A steering servo reads its angle with a potentiometer below the output gear. This small coupling joins the two.

On the gear's side there is a slot with round ends, 8 x 4 mm and 2.2 mm deep, open downward. The coupling stays fixed in it, flush or below. On the sensor's side, a 3 mm shaft with two flats 1.8 mm apart comes up the centre and enters by 1.9 mm. The flats run along the slot.

Any rotary play shows up as steering error, so none is allowed. The shaft must still slide along its axis, because the sensor cannot take thrust. The only torque is the sensor's own friction. Travel is 180 degrees, in grease, for the life of the servo. We need 50,000 a year, and the shaft enters blind at assembly.

No play in turning, yet free to slide: that asks for a light spring grip on the flats. PA6 is springy, slides well on the sensor's shaft and moulds in one shot.

The two ends of the key are 0.04 mm oversize and press into the slot. Between them run two jaws, 5.2 mm long and 0.6 mm thick, with a gap of 1.76 mm. The 1.8 mm flats spread them by 0.02 mm each. The jaws stand 0.5 mm clear of the slot's walls, so the press fit at the ends does not clamp them and they can give.

The opening has a 0.2 mm chamfer underneath to guide the shaft in blind. The upper outer edges are broken by 0.15 mm, since they enter the slot first.

Both ends are cut flat, 0.2 mm short of the slot's round. The gate's scar sits on such a flat and cannot hold the key out of place.

CAD program (OpenSCAD, mm):

```openscad
// Sensor key. Two ends that are pressed into the gear's slot, and between them two jaws that stand free of its walls.

$fn = 96;
eps = 0.01;

BREAK = 0.15;
LEAD_IN = 0.3;
RELIEF = 0.2;
KEY_L = 8;
KEY_W = 4;
KEY_T = 2.2;
KEY_PRESS = 0.04;
GATE_FLAT = 0.2;
// the key's jaws spring onto the sensor's flats: no play in turning, and 2 N slides them along
JAW_L = 5.2;
JAW_T = 0.6;
JAW_PINCH = 0.04;
POT_FLATS = 1.8;

gap = POT_FLATS - JAW_PINCH;

// children at the centres of a rectangle's rounded corners
module corners(l, w, r)
    for (x = [-1, 1], y = [-1, 1])
        translate([x * (l / 2 - r), y * (w / 2 - r), 0])
            children();

module rounded_block(l, w, r, h)
    hull()
        corners(l, w, r)
            cylinder(r = r, h = h);

// slot-shaped body, its top edge chamfered
module slot_body() {
    r = (KEY_W + KEY_PRESS) / 2;
    hull()
        for (x = [-1, 1])
            translate([x * (KEY_L - KEY_W) / 2, 0, 0]) {
                cylinder(r = r, h = KEY_T - BREAK);
                translate([0, 0, KEY_T - BREAK - eps])
                    cylinder(r = r, h = eps);
                translate([0, 0, KEY_T - BREAK])
                    cylinder(r1 = r, r2 = r - BREAK, h = BREAK);
            }
}

// flats, so that the gate's scar clears the slot
module flats() {
    x = KEY_L / 2 - GATE_FLAT;
    rotate([90, 0, 0])
        linear_extrude(KEY_L, center = true)
            polygon([
                [-x, -eps], [x, -eps],
                [x, KEY_T - BREAK], [x - BREAK - eps, KEY_T + eps],
                [-x + BREAK + eps, KEY_T + eps], [-x, KEY_T - BREAK]
            ]);
}

difference() {
    intersection() {
        slot_body();
        flats();
    }

    // room outside the jaws
    for (y = [-1, 1])
        translate([0, y * (gap + 2 * JAW_T + KEY_W) / 2, -eps])
            rounded_block(JAW_L, KEY_W, LEAD_IN, KEY_T + 2 * eps);

    // gap between the jaws, relieved at the bottom
    translate([0, 0, -eps])
        rounded_block(JAW_L, gap, LEAD_IN, KEY_T + 2 * eps);
    translate([0, 0, -eps])
        hull()
            corners(JAW_L, gap, LEAD_IN)
                cylinder(r1 = LEAD_IN + RELIEF + eps, r2 = LEAD_IN, h = RELIEF + eps);
}
```
